Two bucket chains climb a ladder frame on plastic guides. Design the plate that carries those guides and keeps falling soil out of the frame.

Distances along the ladder run from the head shaft, and heights from the line joining the two shafts. The frame's aluminium rails are 5 mm thick, between 90 and 95 mm each side of centre, with straight top edges at height 33. The guides' undersides must lie at height 35, centred at ±70 mm. Each guide is 18 mm wide and held by M4 screws at 215, 350 and 485 mm.

The lower sprockets' teeth reach up to 558 mm along the ladder, or 551 mm with the chains' take-up fully slack. Two 20 mm cross tubes run through the rails at 190 and 414 mm, with their tops at height -10. Other frame tubes begin 146 mm from centre. On one side the chain motor, a 54 mm cylinder centred 123 mm out at height 30, reaches down to 158 mm. The guides carry about 50 N each from chains and loaded buckets. The frame is welded, and two rovers are built a year.

The height between rail edges and guides leaves exactly 2 mm, so the deck is 2 mm sheet laid on the rails. I use 5052-H32, which folds cleanly and welds to the frame.

It is 365 mm long and 244 mm wide. Its lower end lies at 535 mm, 23 mm clear of the sprocket teeth, or 16 mm with the take-up fully slack. Its upper end, at 170 mm, is 12 mm clear of the motor. The sides reach 122 mm from centre, past the rails, so soil that spills over them drops outside the rails. The ladder slopes at 43°, though, so most of what lands on the deck slides to its lower end and drops there, between the rails too, onto the open lower sprockets. As drawn, then, the deck doesn't keep soil out of the frame's lower end. It needs a tongue 110 mm wide that runs on between the sprockets to 600 mm, so that soil from between the guides drops past the lower shaft. The little that slides down outside the guides would still fall beside the sprockets.

Both long edges are folded down into skirts, 22 mm deep overall. They stiffen the overhang and shed soil beside the rails. They still leave 24 mm to the outer tubes, and end 23 mm above the cross tubes.

Each guide sits only 20 mm inside its rail, so 50 N bends the sheet very little. Six 4.5 mm holes take the guide screws. Laser cutting and two folds make the whole piece.

CAD program (build123d, mm):

```python
"""Deck. x runs up the ladder from the lower end, which lies 535 mm from the head shaft; z = 0 is the rails' top edges, at height 33."""

import math
from build123d import *

NEAR, FAR = -1, 1
SIDES = {NEAR: "near", FAR: "far"}
CLEAR = {3: 3.4, 4: 4.5, 5: 5.5, 6: 6.6, 8: 9}  # clearance holes, ISO 273


def polar(length, angle, start=(0, 0)):
    return (start[0] + length * math.cos(math.radians(angle)), start[1] + length * math.sin(math.radians(angle)))


def heading(a, b):
    return math.degrees(math.atan2(b[1] - a[1], b[0] - a[0]))


CHAIN_U = 70
DECK_S, DECK_U, DECK_T, DECK_SKIRT = (170, 535), 122, 2, 22
GUIDE_SCREWS = (215, 350, 485)


def outline(corners, plane=Plane.XY):
    """A closed figure through corners (x, y) or (x, y, radius)."""
    with BuildSketch(plane, mode=Mode.PRIVATE) as figure:
        with BuildLine():
            Polyline(*[c[:2] for c in corners], close=True)
        make_face()
        for c in corners:
            if len(c) > 2 and c[2]:
                fillet(figure.vertices().sort_by_distance((c[0], c[1], 0))[0], c[2])
    return figure.sketch


def turns(points):
    """The angle through which a line turns left at each inner point."""
    return [(heading(b, c) - heading(a, b) + 180) % 360 - 180 for a, b, c in zip(points, points[1:], points[2:])]


def folded(points, thickness, radius):
    """Corners of a folded sheet's section: one face runs through the points, and the metal lies to its right."""
    angles = [0, *turns(points), 0]
    ways = [heading(a, b) for a, b in zip(points, points[1:])]
    face = [(*p, a and radius + thickness * (a < 0)) for p, a in zip(points, angles)]
    back = [(*polar(thickness / math.cos(math.radians(a / 2)), way + a / 2 - 90, p), a and radius + thickness * (a > 0))
            for p, a, way in zip(points, angles, ways[:1] + ways)]
    return face + back[::-1]


def holes(points, d):
    """Round holes as a sketch of their own."""
    with BuildSketch(mode=Mode.PRIVATE) as circles:
        with Locations(*[p[:2] for p in points]):
            Circle(d / 2)
    return circles.sketch


DECK = [(DECK_U - DECK_T, DECK_T - DECK_SKIRT), (DECK_U - DECK_T, 0), (DECK_T - DECK_U, 0), (DECK_T - DECK_U, DECK_T - DECK_SKIRT)]
DECK_L = DECK_S[1] - DECK_S[0]
GUIDE_HOLES = [(DECK_S[1] - s, 0) for s in GUIDE_SCREWS]
DECK_HOLES = [(x, side * CHAIN_U) for x, _ in GUIDE_HOLES for side in SIDES]

with BuildPart() as deck:
    extrude(outline(folded(DECK, DECK_T, DECK_T), Plane.YZ), DECK_L, dir=(1, 0, 0))
    extrude(holes(DECK_HOLES, CLEAR[4]), DECK_T, mode=Mode.SUBTRACT)

result = deck.part
```
